Needed: the piece that joins a small gearmotor to the wiper arm on a sewer camera's window, five a year.

The datum is the motor shaft's axis at the camera's front face. The shaft is 4 mm with a flat, and ends 10 mm above the face. The arm is a spring leaf, 6 mm wide and 0.5 mm thick, that lies across the shaft's end; it has 3.4 mm holes 8 mm either side of the axis. Two 4 mm pins stand 9 mm out of the face at 22 mm radius. They must stop the wiper after 95° of sweep, and are placed for a stop 6 mm wide. The motor stalls against them at 0.4 N m each time it finds its end positions. Splashing sewage; the arm must come off for replacement.

The hub has to hold the shaft, carry the leaf and meet the pins, so I make it one small lever, milled from 6061-T6 on both sides.

It is 8 mm thick and starts 2 mm above the face, which brings its top level with the shaft's end, so the leaf lies flat on both. Two M3 threads, 8 mm either side of the axis, hold the leaf. Around the shaft the hub is 14 mm wide, which gives the M3 set screw about 5 mm of thread before it bears on the flat.

Beyond that it narrows to a 6 mm nose, 25 mm long from the axis, so it passes the pins' 22 mm radius. At stall a pin pushes with 0.4 / 0.022 = 18 N, which the nose hardly feels.

The part in FreeCAD (millimetres):

```python
"""Wiper hub. Its nose meets the stop pins; its set screw bears on the shaft's flat."""

import FreeCAD as App
import Part
from FreeCAD import Vector

Y = Vector(0, 1, 0)
Z = Vector(0, 0, 1)

WIPER_HALF = 3
WIPER_SHAFT_D, WIPER_HUB_Z, WIPER_TAIL, WIPER_NOSE, WIPER_HUB_HALF, WIPER_SCREWS = 4, (2, 10), -12, 25, 7, [(8, 0), (-8, 0)]  # from the shaft, on the bezel's face


def prism(span, corners):
    """Corners are (u, v, radius)."""
    points = [Vector(u, v, span[0]) for u, v, r in corners]
    solid = Part.Face(Part.makePolygon(points + points[:1])).extrude(Z * (span[1] - span[0]))
    for u, v, r in corners:
        middle = Vector(u, v, (span[0] + span[1]) / 2)
        edges = [e for e in solid.Edges if e.CenterOfMass.distanceToPoint(middle) < 1e-4]
        solid = solid.makeFillet(r, edges)
    return solid


def holes(points, out, d, depth):
    """out points away from the face that they enter."""
    return [Part.makeCylinder(d / 2, depth, p, out * -1) for p in points]


(z0, z1), half = WIPER_HUB_Z, WIPER_HUB_HALF
side = [(WIPER_TAIL, half, 3), (11, half, 3), (16, WIPER_HALF, 4), (WIPER_NOSE, WIPER_HALF, 1)]
p = prism(WIPER_HUB_Z, side + [(u, -v, r) for u, v, r in reversed(side)])
cuts = holes([Vector(0, 0, z1)], Z, WIPER_SHAFT_D, z1 - z0)
cuts += holes([Vector(u, v, z1) for u, v in WIPER_SCREWS], Z, 3, z1 - z0)
cuts += holes([Vector(0, half, (z0 + z1) / 2)], Y, 3, half)
for c in cuts:
    p = p.cut(c)

result = p
Part.show(result)
```
